- First link of a SCARA robot, 400 mm between two vertical axes. Heights are from the shoulder reducer's output face.
- Shoulder: pilot 80, eight M10 on 55 from above. Body 113 across below; fixed flange 138 across up to -33, with screw heads to -27.
- Elbow: output face at +19, facing down; pilot 62, eight M8 on 42 from below; body 86, its flange 110 from +45.
- Forearm sweeps at +57. The mast stands 111 from the shoulder axis, opposite the elbow, and is 26 wide in front. The arm swings 126.8° each way to its stop.
- Shoulder stop: M12 stud from below, 18 long, 80 toward the elbow.
- Elbow stop at 142.5°: a 16 mm pin under the forearm, on radius 83, reaching down to +50.
- 5 mm gauge pins: radius 80, 13° off the line to the elbow; radius 63, 44° off the line back. Both are on the right, looking from the shoulder to the elbow.
- 106 x 2 mm caps cover both sets of screws.
- 304 N m at the shoulder. 10 kg at 400 mm twists it with 40 N m; the tool may sag 0.2 mm from that.
- 1,500 a year.

Twist decides this arm, because the forearm multiplies it by 400 mm. A closed box would be stiffest but needs a core. I cast A356 in a steel mould with the underside open, and close the section with diagonal braces 4 mm thick between the hubs. Walls and top are 7 mm. I estimate 0.3 mrad under 40 N m, so 0.12 mm at the tool, to be tested.

The arm is 153 mm wide and 81 high, with round ends that pass the mast. Six ribs tie each hub to the wall round it. The shoulder's web is 14 mm thick and the elbow's 13. At 304 N m each M10 joint carries 304 / 0.0275 / 8 = 1.4 kN by friction.

The elbow reducer sinks into a well, which keeps the links close together. A low bar across the top, 16 by 7 mm, stops the forearm's pin at both ends of its travel. It stays 1 mm below the forearm.

Seats, wells and pilots are milled from both sides, and the underside is faced. The rest keeps its cast skin and draft.

CAD program (CadQuery, mm):

```python
"""Inner arm. The origin is on the shoulder axis at the arm's underside, z up, with the elbow toward -x; the shoulder reducer's output face, the brief's zero, is at z = 32."""

from math import atan2, cos, degrees, hypot, radians, sin, tan
import cadquery as cq

UP = (0, 0, 1)
DOWN = (0, 0, -1)
REAR = (1, 0, 0)
PITCH = {3: 0.5, 4: 0.7, 5: 0.8, 6: 1.0, 8: 1.25, 10: 1.5, 12: 1.75}
TAP_DRILL = {3: 2.5, 4: 3.3, 5: 4.2, 6: 5.0, 8: 6.8, 10: 8.5, 12: 10.2}
CLEAR = {3: 3.4, 4: 4.5, 5: 5.5, 6: 6.6, 8: 9.0, 10: 11.0, 12: 13.5}
POINT_ANGLE = 140
LEAD_IN = 0.5
ZERO_PIN = 5  # a gauge pin through two reamed holes sets a joint's zero
STOCK = 2.5  # left on the faces of a casting that are machined
DRAFT, CORE_DRAFT = 1.2, 2


class Holes:
    def __init__(self, name, mouths, way, d, depth, tap=False, blind=False):
        self.name, self.mouths, self.way = name, mouths, way
        self.d, self.depth, self.tap, self.blind = d, depth, tap, blind


def polar(r, angle):
    return r * cos(radians(angle)), r * sin(radians(angle))


def circle_of(pcd, count, z, first=0, x=0):
    return [(x + u, v, z) for u, v in (polar(pcd / 2, first + 360 * k / count) for k in range(count))]


ARM_L = 400
SEAT_TOP = 181
ARM_Z = 194
FOREARM_Z = 283
R1_BODY = 113
R1_H = 45
R1_OUT = 80
R1_OUT_PCD = 55
STOP_R = 80
BUFFER_D = 16
BUFFER_STUD = 18
J1_ZERO_AT = polar(STOP_R, 167)
ARM_R, ARM_H, ARM_EDGE_R = 76.5, 81, 2.5
ARM_WALL, ARM_RIB, ARM_HUB_R, HUB_RIBS = 7, 6, 53, 6
BRACE_T, BRACES = 4, [((-86, 6), (-144, 74)), ((-152, 74), (-264, -74)), ((-272, 74), (-330, 6))]  # diagonal ribs, each with its mirror image
ARM_WEB_Z, ARM_WEB_T, ARM_WELL_D, ARM_RELIEF_D = SEAT_TOP + R1_H - ARM_Z, 14, 78, R1_BODY + 5
CAP_D, CAP_T, CAP_PCD, SKIRT_Z, SKIRT_D = 106, 2, 97, 29, 87
STOP_BAR_X = 81
STOP_BAR_W = 16
STOP_BAR_H = 7
STOP_BAR_L = 107  # across the arm
DISH_R, DISH_DEPTH, DISH_RIBS, DISH_RIB = 69, 7, 12, 3.5  # the ribbed recess round the elbow
J2_ZERO_AT = polar(63, 44)  # from the elbow axis
R2_BODY = 86
R2_H = 38
R2_OUT = 62
R2_OUT_PCD = 42
ELBOW_SEAT_Z, ELBOW_WEB_T, ELBOW_WELL_D, ELBOW_WELL_Z, ELBOW_SUMP_D, OUT_PILOT_H = FOREARM_Z - R2_H - ARM_Z, 13, 116, 67, 88, 2
ARM_OUTPUT = Holes("shoulder output screws", circle_of(R1_OUT_PCD, 8, ARM_WEB_Z, 22.5), UP, CLEAR[10], ARM_WEB_T + STOCK)
ARM_SPLINE = Holes("elbow output screws", circle_of(R2_OUT_PCD, 8, ELBOW_SEAT_Z, 22.5, -ARM_L), DOWN, CLEAR[8], ELBOW_WEB_T)
ARM_TOP_CAP = Holes("upper cap screws", circle_of(CAP_PCD, 4, ARM_H - CAP_T, 45), DOWN, 3, 8, tap=True, blind=True)
ARM_LOW_CAP = Holes("lower cap screws", circle_of(CAP_PCD, 4, SKIRT_Z, 45, -ARM_L), UP, 3, 8, tap=True, blind=True)
ARM_BUFFER = Holes("buffer", [(-STOP_R, 0, 0)], UP, 12, BUFFER_STUD + 3, tap=True, blind=True)
ARM_J1_ZERO = Holes("shoulder's zero pin", [(*J1_ZERO_AT, 0)], UP, ZERO_PIN, 18)
ARM_ZERO_WAY = Holes("way to the zero pin", [(*J1_ZERO_AT, ARM_H)], DOWN, 8, ARM_H - ARM_J1_ZERO.depth, blind=True)
ARM_J2_ZERO = Holes("elbow's zero pin", [(J2_ZERO_AT[0] - ARM_L, J2_ZERO_AT[1], ARM_H - DISH_DEPTH)], DOWN, ZERO_PIN, 18)


def turned(corners, x=0):
    """Revolves (radius, height) corners about an upright axis; a third number rounds that corner."""
    points = [c[:2] for c in corners]
    profile = cq.Sketch().polygon([*points, points[0]])
    for u, v, r in (c for c in corners if len(c) > 2):
        profile = profile.reset().vertices(cq.selectors.NearestToPointSelector((u, v, 0))).fillet(r)
    return cq.Workplane("XZ", origin=(x, 0, 0)).placeSketch(profile.reset()).revolve(360, (0, 0, 0), (0, 1, 0))


def bore(d, mouth, floor, x=0, lead=0):
    """A flat-bottomed bore, with a lead-in at its mouth."""
    rim = [(d / 2, mouth)]
    if lead:
        rim = [(d / 2 + lead, mouth), (d / 2, mouth + (lead if floor > mouth else -lead))]
    return turned([(0, mouth), *rim, (d / 2, floor), (0, floor)], x)


def drill(part, *sets):
    for holes in sets:
        core, end = holes.d / 2, holes.depth
        corners = [(0, 0), (core, 0), (core, end)]
        if holes.tap:  # the drill goes three pitches past a blind thread
            core, end = TAP_DRILL[holes.d] / 2, holes.depth + 3 * PITCH[holes.d]
            corners += [(core, holes.depth), (core, end)]
        corners.append((0, end + core / tan(radians(POINT_ANGLE / 2)) if holes.blind else end))
        cutter = turned(corners).val()
        for mouth in holes.mouths:
            place = cq.Location(cq.Plane(mouth, REAR, holes.way))
            part = part.cut(cq.Workplane(obj=cutter.moved(place)))
    return part


def lean(height):
    return height * tan(radians(CORE_DRAFT))


def pocket(sketch, depth, r, x=0, z=0):
    """Drafted prisms from a sketch, with their far edges rounded."""
    return (
        cq.Workplane("XY", origin=(x, 0, z))
        .placeSketch(sketch)
        .extrude(depth, taper=CORE_DRAFT)
        .faces(">Z")
        .edges()
        .fillet(r)
    )


def arm_bays():
    """The ribbed underside: diagonal braces between the two hubs keep the open section from twisting."""
    inner = ARM_R - ARM_WALL
    bays = cq.Sketch().push([(-ARM_L / 2, 0)]).rect(ARM_L - 2 * 15, 2 * inner)
    for side in (-1, 1):
        for (x0, y0), (x1, y1) in BRACES:
            dx, dy = x1 - x0, side * (y1 - y0)
            bays = bays.reset().push([((x0 + x1) / 2, side * (y0 + y1) / 2)])
            bays = bays.slot(hypot(dx, dy), BRACE_T, degrees(atan2(dy, dx)), mode="s")
    # the shoulder's wall is thicker in front, for the buffer
    bays = bays.reset().push([(-BUFFER_D, 0), (-ARM_L, 0)]).circle(inner + ARM_RIB, mode="s")
    return bays.reset().clean().vertices().fillet(7).reset()


def ribbed_ring(inside, outside, ribs, rib, r):
    """The pockets between the radial ribs of a ring."""
    return (
        cq.Sketch()
        .circle(outside)
        .circle(inside, mode="s")
        .parray(outside, 0, 360, ribs)
        .rect(outside, rib, mode="s")
        .reset()
        .clean()
        .vertices()
        .fillet(r)
        .reset()
    )


def arm_skin():
    skin = (
        cq.Workplane("XY", origin=(-ARM_L / 2, 0, -STOCK))
        .slot2D(ARM_L + 2 * ARM_R, 2 * ARM_R)
        .extrude(ARM_H + STOCK, taper=DRAFT)
        .faces(">Z")
        .edges()
        .fillet(ARM_EDGE_R)
    )
    # the elbow's buffer meets the bar's two ends
    bar_x = STOP_BAR_X - ARM_L
    bar = cq.Sketch().slot(STOP_BAR_L - STOP_BAR_W, STOP_BAR_W, 90)
    skin = skin.union(pocket(bar, STOP_BAR_H, 1, bar_x, ARM_H))
    foot = cq.selectors.BoxSelector(
        (bar_x - STOP_BAR_W / 2 - 1, -STOP_BAR_L / 2 - 1, ARM_H - 0.5),
        (bar_x + STOP_BAR_W / 2 + 1, STOP_BAR_L / 2 + 1, ARM_H + 0.5),
        boundingbox=True,
    )
    skin = skin.edges(foot).fillet(1)
    web = ARM_WEB_Z + ARM_WEB_T + STOCK
    skin = skin.cut(turned([(0, web), (ARM_WELL_D / 2, web, 3), (ARM_WELL_D / 2 + lean(ARM_H - web), ARM_H), (0, ARM_H)]))
    sump, floor, well = ELBOW_SUMP_D / 2 - STOCK, ELBOW_SEAT_Z + OUT_PILOT_H + STOCK, ELBOW_WELL_D / 2 - STOCK
    skin = skin.cut(turned([(0, floor), (sump - 0.5, floor, 3), (sump, ELBOW_WELL_Z + STOCK), (well - 0.5, ELBOW_WELL_Z + STOCK, 3), (well, ARM_H), (0, ARM_H)], -ARM_L))
    # the pockets between the ribs round the elbow; they open into its well
    dish = pocket(ribbed_ring(R2_BODY / 2 - 0.5, DISH_R, DISH_RIBS, DISH_RIB, 3), DISH_DEPTH, 2)
    return skin.cut(dish.rotate((0, 0, 0), (1, 0, 0), 180).translate((-ARM_L, 0, ARM_H)))


def arm_room():
    inner, roof = ARM_R - ARM_WALL, ARM_H - ARM_WALL
    shoulder, skirt, web, groove = ARM_WEB_Z - OUT_PILOT_H - STOCK, SKIRT_Z - STOCK, ELBOW_SEAT_Z - ELBOW_WEB_T - STOCK, ELBOW_WELL_Z - ARM_WALL
    room = pocket(arm_bays(), roof + STOCK, 3, z=-STOCK)
    for x, face, hub, top in ((0, shoulder, ARM_HUB_R - 3, roof), (-ARM_L, skirt, ARM_HUB_R, groove)):
        wall = inner - lean(face + STOCK)
        room = room.union(turned([(0, -STOCK), (inner, -STOCK), (wall, face, 1.5), (0, face)], x))
        # the pockets between the ribs that tie a hub to the wall round it
        room = room.union(pocket(ribbed_ring(hub, wall - 1.5, HUB_RIBS, ARM_RIB, 5.5), top - face, 3, x, face))
    return room.union(turned([(0, skirt), (SKIRT_D / 2 - STOCK, skirt), (SKIRT_D / 2 - STOCK - 0.5, web, 3), (0, web)], -ARM_L))


underside = cq.Workplane("XY", origin=(-ARM_L / 2, 0, -STOCK)).box(2 * ARM_L, 4 * ARM_R, 2 * STOCK)

arm = (
    arm_skin()
    .cut(arm_room())
    .cut(underside)
    .cut(bore(ARM_RELIEF_D, 0, ARM_WEB_Z - OUT_PILOT_H))
    .cut(bore(R1_OUT, ARM_WEB_Z - OUT_PILOT_H, ARM_WEB_Z, lead=LEAD_IN))
    .cut(bore(ARM_WELL_D - 4, ARM_H, ARM_WEB_Z + ARM_WEB_T))
    .cut(bore(CAP_D + 0.6, ARM_H, ARM_H - CAP_T))
    .cut(bore(ELBOW_WELL_D, ARM_H, ELBOW_WELL_Z, -ARM_L))
    .cut(bore(ELBOW_SUMP_D, ELBOW_WELL_Z, ELBOW_SEAT_Z + OUT_PILOT_H, -ARM_L))
    .cut(bore(R2_OUT, ELBOW_SEAT_Z + OUT_PILOT_H, ELBOW_SEAT_Z, -ARM_L, lead=LEAD_IN))
    .cut(bore(2 * ARM_HUB_R + 6, 0, SKIRT_Z, -ARM_L))
    .cut(bore(SKIRT_D, SKIRT_Z, ELBOW_SEAT_Z - ELBOW_WEB_T, -ARM_L))
)

result = drill(arm, ARM_OUTPUT, ARM_SPLINE, ARM_TOP_CAP, ARM_LOW_CAP, ARM_BUFFER, ARM_J1_ZERO, ARM_ZERO_WAY, ARM_J2_ZERO)
```
